Each lift screw runs in a pair of 35 mm bearings inside a round aluminium housing, 64 outside. Something has to keep the bearings in when the screw is pulled upward, which happens for a moment in the hardest stop, with up to 0.8 kN. Otherwise the load presses them down.

The datum is the housing's top face. The bearing bore is 35, and the upper bearing's outer ring ends 1.0 below the face; this ring is 28 inside. A pulley hub, 23 in diameter, turns in the middle and rests on the inner ring. The pulley itself, 70 across, turns 6 above the face. The housing's wall may be drilled and tapped. The part must come off for a bearing change. Indoors, dry; 2,000 a year.

Only 6 mm lie between housing and turning pulley, so the cap is a flat disc 5 thick with nothing standing out of it. Four M5 countersunk screws on a 48 circle sit flush and leave 1 mm of air under the pulley.

A spigot of 34.9 by 0.9 enters the bearing bore. It centres the cap and ends 0.1 short of the outer ring, so the cap always seats on the housing and never squeezes the bearings. When the screw is pulled up, the ring meets the spigot. 0.8 kN on a ring from 29 to 34.9 is under 3 MPa, so aluminium is enough.

The bore is 29. It leaves 3 mm round the turning hub and still covers nearly all of the outer ring's face. The cap is turned from 6061 bar, spigot first, and parted off in one chucking; the holes follow in a jig.

The model, in build123d:

```python
"""Bearing cap."""

import math
from build123d import *

CLEAR = {3: 3.4, 4: 4.5, 5: 5.5, 6: 6.6, 8: 9}  # clearance holes
SINK = 2.3  # countersink over screw diameter
BASE_Z = 36
BASE_T = 6
SPOT_DEPTH = 0.5
BASE_TOP = BASE_Z + BASE_T
SPOT_Z = BASE_TOP - SPOT_DEPTH  # the housing's foot, on a face milled SPOT_DEPTH into the plate that carries it
BEARING_Z, BEARING_D, BEARING_W = 76, 35, 11  # 7202 B
HOUSING_D = 64
HOUSING_H = 57.5
HOUSING_BORE = 29
CAP_T = 5
CAP_CIRCLE = 48


def circle_of(diameter, count, start=0):
    return [polar(diameter / 2, start + 360 * k / count) for k in range(count)]


def polar(radius, angle):
    return radius * math.cos(math.radians(angle)), radius * math.sin(math.radians(angle))


def on_top(points, z):
    return [Pos(x, y, z) for x, y in points]


def turned(profile):
    """The solid of a (diameter, z) profile about z."""
    with BuildPart() as part:
        with BuildSketch(Plane.XZ):
            with BuildLine():
                Polyline(*[(d / 2, z) for d, z in profile], close=True)
            make_face()
        revolve(axis=Axis.Z)
    return part.part


SEAT_Z = BEARING_Z - SPOT_Z
CAP_SPIGOT = HOUSING_H - SEAT_Z - 2 * BEARING_W - 0.1
CAP_OUTSIDE = [(BEARING_D - 0.1, -CAP_SPIGOT), (BEARING_D - 0.1, 0), (HOUSING_D, 0), (HOUSING_D, CAP_T - 0.5), (HOUSING_D - 1, CAP_T)]

with BuildPart() as part:
    add(turned(CAP_OUTSIDE + [(HOUSING_BORE, CAP_T), (HOUSING_BORE, -CAP_SPIGOT)]))
    with Locations(*on_top(circle_of(CAP_CIRCLE, 4, 45), CAP_T)):
        CounterSinkHole(CLEAR[5] / 2, SINK * 5 / 2, counter_sink_angle=90)

result = part.part
```
